- Sits on a servomotor's shaft and drives the large gear in a robot's foot. Distances count from the motor's flange face, along the shaft.
- Shaft: 35 mm, 60 mm long, with a 10 mm key.
- Large gear: module 2.5, 112 teeth, axis 165 mm away, teeth from 138 to 160 mm.
- Needle bearing without an inner ring, 58 mm inside, from 89 to 111 mm: its needles run on this part.
- Lip seal for a 60 mm shaft, from 17 to 27 mm, keeps gear grease from the motor.
- Motor and pinion must draw out together through seal and bearing.
- Up to 3,900 rpm; 55 N m and 2.3 kN of tooth force at peak.
- 200 needed each year.

Twenty teeth follow from the centre distance: 2 × 165 / 2.5 − 112. They are 27 mm wide and overlap the gear on both sides.

The diameters fall toward the teeth: 60 mm under the seal, 58 mm in the bearing, 55 mm over the teeth. So the pinion pulls out through both with its motor. The journal takes the tooth force 49 mm from the middle of the teeth, which spares the motor's shaft.

A 42 mm neck lies just below the teeth's root and lets the hob run out. At peak it sees 2,300 × 33.5 / 7,270 = 11 MPa.

It is turned from 42CrMo4, slotted and hobbed. Teeth, journal and seal land are induction-hardened, since needles and a lip at 12 m/s would wear soft steel; the seats are then ground. The bore is 0.05 mm under the shaft, and the pinion is shrunk on warm.

In a plain bore the keyway could not be slotted: it would stop at 60 mm against solid steel, and the tool would have no run-out. So the last 8 mm of the bore, from 60 to 68 mm, are turned out to 43 mm in diameter, just clear of the keyway's corners at 42.8 mm; that leaves a wall of 7.5 mm under the journal.

The part in CadQuery (millimetres):

```python
"""J1 pinion."""

import math
import cadquery as cq


def polar(radius, angle):
    return radius * math.cos(math.radians(angle)), radius * math.sin(math.radians(angle))


BACKLASH = 0.06                              # of the module


def flank(module, teeth, backlash=BACKLASH):
    """Radius and half angle of an involute tooth at its root, its flank's start, middle and tip."""
    pitch = module * teeth / 2
    base, root, tip = pitch * math.cos(math.radians(20)), pitch - 1.25 * module, pitch + module
    involute = lambda r: math.tan(math.acos(base / r)) - math.acos(base / r)
    half = lambda r: math.degrees((math.pi / 2 - backlash) / teeth + involute(pitch) - involute(max(r, base)))
    start = max(root, base)
    return [(r, half(r)) for r in (root, start, 0.55 * start + 0.45 * tip, tip)]


def toothed(module, teeth, plane):
    root, start, middle, tip = flank(module, teeth)
    outline = plane
    for k in range(teeth):
        at = lambda p, side: polar(p[0], 360 * k / teeth + side * p[1])
        outline = outline.lineTo(*at(root, -1)) if k else outline.moveTo(*at(root, -1))
        outline = (
            outline.lineTo(*at(start, -1))
            .threePointArc(at(middle, -1), at(tip, -1))
            .lineTo(*at(tip, 1))
            .threePointArc(at(middle, 1), at(start, 1))
            .lineTo(*at(root, 1))
        )
    return outline.close()


BEARINGS = {"RNA4910": (58, 72, 22)}
MAIN_SHAFT = 35
MAIN_BORE = MAIN_SHAFT - 0.05
INPUT_SEAL = (60, 80, 10)                    # FKM, for 12 m/s; the cone at the end of the hardened land opens its lip
LAND = INPUT_SEAL[0] / 2
J1_PINION = (2.5, 20, 135, 162)
module, teeth, start, end = J1_PINION
J1_JOURNAL = (BEARINGS["RNA4910"][0] - 0.03, 44, 112)
J1_NECK = (21, 115, start)
J1_RUN_OUT = (21.5, 60, 68)                  # a recess past the keyway's corners, where the slotting tool runs out
J1_PINION_PROFILE = [(LAND - 1, 10), (LAND, 11), (LAND, 42), *[(J1_JOURNAL[0] / 2, z) for z in J1_JOURNAL[1:]], (28, J1_NECK[1]), J1_NECK[:2], J1_NECK[::2],
                     (0, start), (0, J1_RUN_OUT[2]), J1_RUN_OUT[::2], J1_RUN_OUT[:2],
                     (MAIN_BORE / 2, J1_RUN_OUT[1]), (MAIN_BORE / 2, 11), (18.5, 10)]
J1_PINION_KEYWAY = (10, 20.8, 10, 60)
width, reach, z0, z1 = J1_PINION_KEYWAY

shaft = cq.Workplane("XZ").polyline(J1_PINION_PROFILE).close().revolve(360, (0, 0), (0, 1))
gear = toothed(module, teeth, cq.Workplane("XY", origin=(0, 0, start))).extrude(end - start)
keyway = cq.Workplane("XY", origin=(0, 0, (z0 + z1) / 2)).box(reach, width, z1 - z0, centered=(False, True, True))

result = shaft.union(gear).cut(keyway)
```
